Flat rods keep a palletizing robot's gripper level. At three of their joints a rod's eye turns on a pin that sticks out of one side of a plate. Design that pin.

Starting at the plate's face on the rod's side:
- The plate is 20 mm thick, steel at two joints and aluminium at one, with a 25 mm hole. Its rounded end is at least 68 mm across.
- A loose 3 mm spacer comes first, then two ball bearings, 25 × 42 × 9 mm each.
- A washer with an M8 × 20 countersunk screw must clamp spacer and inner rings against the plate.
- The rod pushes or pulls with up to 1.7 kN, 12 mm from the plate, and swings back and forth all day.
- The pin must neither turn nor creep out.
- 180 a year.

The stress is small: 1,700 N × 12 mm / 1,534 mm³ is 13 MPa. Fit and wear decide the design, so the pin is turned from 42CrMo4, hardened and ground.

It has two ground diameters. The shank is 0.035 mm over the 25 mm hole and is pressed in, so it cannot turn. The journal is only 0.006 mm over, so bearings go on and off with light force. A 58 mm head, 4 mm thick, bears on the plate's back. It stops the press at the right depth and spreads the clamping force over the softer aluminium plate.

Spacer and bearings together are 21 mm long, and the journal ends at 20.5. The washer therefore presses on the inner ring and never on the pin. The end is tapped M8, 16 mm deep, and chamfered so that the bearings start easily.

CAD program (OpenSCAD, mm):

```openscad
// Rod pin.

$fn = 96;
eps = 0.01;

PIN_PRESS = 0.035;
BALL_FIT = 0.006;
M8_PITCH = 1.25;
BELL_T = 20;
BALL_BEARING = [25, 42, 9];
BALL_SHOULDER_T = 2;
PIN_HEAD_D = 58;
PIN_HEAD_T = 4;
SIDE_GAP = 1;
PIN_THREAD = 16;
PIN_D = BALL_BEARING[0];
PIN_SPACER_L = SIDE_GAP + BALL_SHOULDER_T;
BEARINGS_END = PIN_SPACER_L + 2 * BALL_BEARING[2];  // from the face of the link that holds the pin
PIN_END = BEARINGS_END - 0.5;

function drilled_depth(pitch, depth) = depth + 3 * pitch;

// A blind tapped hole, drilled three pitches deeper than its thread.
module tapped(size, pitch, depth) {
    drilled = drilled_depth(pitch, depth);
    translate([0, 0, -depth])
        cylinder(d = size, h = depth + eps);
    translate([0, 0, -drilled])
        cylinder(d = size - pitch, h = drilled + eps);
}

function pin_section(grip, end) =
    let (head = PIN_HEAD_D / 2, shank = (PIN_D + PIN_PRESS) / 2, journal = (PIN_D + BALL_FIT) / 2)
    [
        [0, -grip - PIN_HEAD_T],
        [head - 1, -grip - PIN_HEAD_T],
        [head, 1 - grip - PIN_HEAD_T],
        [head, -grip],
        [shank, -grip],
        [shank, 0],
        [journal, 0],
        [journal, end - 1],
        [journal - 1, end],
        [0, end]
    ];

difference() {
    rotate_extrude()
        polygon(pin_section(BELL_T, PIN_END));
    translate([0, 0, PIN_END])
        tapped(8, M8_PITCH, PIN_THREAD);
}
```
